- Leads the back of a drive belt round to its pulley. A robot has four, so 240 a year.
- Belt: 40 mm wide, steel cords, not to be bent backward round less than 80 mm. Its back is smooth.
- Runs on two sealed 6004 bearings (20 x 42 x 12 mm) on a fixed 20 mm axle. The axle stands out from a bracket, and the idler turns 2 mm off that bracket. A circlip on the axle's free end holds the outer bearing's inner ring.
- The closest two idlers have their axes 104 mm apart.
- Belt pull up to 2600 N, turned through about 104 degrees; about 300 rpm, reversing at every stroke.

The belt's cords set the diameter at 80 mm. Anything larger only eats into the room between neighbours, which is 24 mm now.

The pull loads the idler with 2 x 2600 x sin 52° = 4.1 kN, or about 2 kN a bearing. The wall outside the bearings is 19 mm thick, so aluminium is strong enough. It is turned and bored from 6061 bar and anodised.

The length is 46 mm, 3 mm more than the belt on each side. The rim is plain.

The outer rings turn under a load that stands still, so they would creep in a loose bore. The bore is 41.985 mm and the bearings are pressed in. It is open toward the bracket and ends in a 3 mm lip, on which the outer bearing stops. The lip's opening of 36 mm lets the circlip reach the inner ring.

The part in FreeCAD (millimetres):

```python
"""Idler."""

import FreeCAD as App
import Part
from FreeCAD import Vector

WHEEL_L = 46
IDLER_D = 80  # the least that belts with high-flex steel cords may be bent backward round
BEARING_D = 42
BEARING_SEAT = BEARING_D - 0.015  # the outer rings turn under load, so they are pressed in
WHEEL_LIP, WHEEL_LIP_D = 3, 36  # the shoulder that the outer bearing stops on

r, lip, end = BEARING_SEAT / 2, WHEEL_LIP, WHEEL_L
idler = Part.makeCylinder(IDLER_D / 2, end)
idler = idler.cut(Part.makeCylinder(r, end - lip))
idler = idler.cut(Part.makeCylinder(WHEEL_LIP_D / 2, end))
idler = idler.makeChamfer(0.5, [e for e in idler.Edges if e.CenterOfMass.z < 0.01])

result = idler
Part.show(result)
```
